Two of a hand's powered fingers are pulled closed, and only a spring opens them. It works at the finger's middle joint, which bends from 8 to 94 degrees.

The joint's bush is 5.7 mm in diameter, and the gap between the plates beside it is 6.2 mm wide. On the inner finger bone a 2 mm pin stands 16.5 mm behind the joint's axis, measured along the leg that bears under it, and 5.05 mm off the axis. On the fingertip a face 4.05 mm off the axis takes the other leg, up to 6.3 mm ahead.

Give at least 20 N mm with the finger open, and no more than 50 N mm in the fist, since the motor works against it. Draw it as fitted with the joint at 53 degrees, where the legs are turned 72 degrees out of a straight line, which leaves 108 degrees between them. 400 a year.

The torque must change little over 86 degrees of travel, which calls for many coils and a good deal of preload. I use a torsion spring of 0.7 mm spring-steel wire on a 7.4 mm mean diameter, wound up by 100 degrees in the open finger and by 186 degrees in the fist.

With 7.2 turns that gives 25 N mm open: 206,000 x 0.7^4 x 100 / (3,667 x 7.4 x 7.2). In the fist it is 47 N mm. The stress there, 32 x 47 / (3.14 x 0.7^3), is about 1,400 MPa, which is high, so its life needs a test.

At a pitch of 0.72 mm the coil is 5.9 mm long and fits the 6.2 mm gap. Inside it measures 6.7 mm, which leaves room on the 5.7 mm bush as it winds tighter. The long leg is 18 mm, to reach past the pin; the short one is 5.5 mm. Both are straight, so a coiler makes it without further bends.

The turns and diameters above are as fitted, with the spring wound up by 145 degrees. The coiler must make it with 6.8 turns on a 7.8 mm mean diameter, and the legs 73 degrees out of line the other way. Coiled as drawn, it would be slack in the open finger.

The model, in CadQuery:

```python
"""Ring return spring."""

import math
import cadquery as cq

LONG, SHORT = 40, 33
FINGERS = {
    "index": ((95, 31.2, 13), 3, -3, SHORT, "long", 22),
    "middle": ((98, 10.8, 16), 0, 0, LONG, "long", 23.5),
    "ring": ((94, -8.8, 15), 0, 3, LONG, "ring", 37),
    "little": ((89, -29.8, 11), -5, 7, SHORT, "little", 33.5),
}
MIDDLE_REST = 8
ANCHOR, CRANK = (4.8, 5.2), (5.3, -4.8)  # on the fork and the distal member
SPRING_WIRE = 0.7
SPRING_R = 3.7
SPRING_COILS = 7
SPRING_PITCH = 0.72
SPRING_LEGS = (18, 5.5)
SPRING_DIP = 11.5
SPRING_RISE = 8


def swung(point, angle):
    """A point (x, z) after a flexion about the origin."""
    c, s = math.cos(math.radians(angle)), math.sin(math.radians(angle))
    return point[0] * c + point[1] * s, point[1] * c - point[0] * s


def heading(a, b):
    return math.degrees(math.atan2(a[1] - b[1], b[0] - a[0]))


def link_length(length):
    crank = swung(CRANK, MIDDLE_REST)
    return math.dist(ANCHOR, (length + crank[0], crank[1]))


def middle_angle(length, flexion):
    """The middle joint's angle that the crossed four-bar gives."""
    anchor, radius = swung(ANCHOR, -flexion), math.hypot(*CRANK)
    span = math.dist(anchor, (length, 0))
    corner = math.degrees(math.acos((span ** 2 + radius ** 2 - link_length(length) ** 2) / (2 * span * radius)))
    return heading((length, 0), anchor) % 360 - corner - heading((0, 0), CRANK)


def spring_spread(name):
    """How far the return spring's legs are turned out of a straight line, as that finger stands."""
    _, _, _, length, _, flexion = FINGERS["middle" if name in ("index", "middle") else "ring"]
    return SPRING_DIP + middle_angle(length, flexion) + SPRING_RISE


def spring_half(name):
    """Half the return spring's length."""
    return (SPRING_COILS + spring_spread(name) / 360) * SPRING_PITCH / 2


name = "ring"

height = 2 * spring_half(name)
turn = 360 * height / SPRING_PITCH
arc = cq.Wire.makeHelix(SPRING_PITCH, height / 16, SPRING_R).Edges()[0]
coil = [
    arc.rotate(cq.Vector(0, 0, 0), cq.Vector(0, 0, 1), k * turn / 16).translate(cq.Vector(0, 0, k * height / 16))
    for k in range(16)
]

c, s = math.cos(math.radians(turn)), math.sin(math.radians(turn))
start, end = cq.Vector(SPRING_R, 0, 0), cq.Vector(SPRING_R * c, SPRING_R * s, height)
first, last = cq.Vector(0, 1, 0), cq.Vector(-s, c, 0)
legs = [
    cq.Edge.makeLine(start - first * SPRING_LEGS[0], start),
    cq.Edge.makeLine(end, end + last * SPRING_LEGS[1]),
]
path = cq.Wire.assembleEdges([legs[0], *coil, legs[1]])

result = (
    cq.Workplane("ZX", origin=(SPRING_R, -SPRING_LEGS[0], 0))
    .circle(SPRING_WIRE / 2)
    .sweep(path, transition="transformed")
)
```
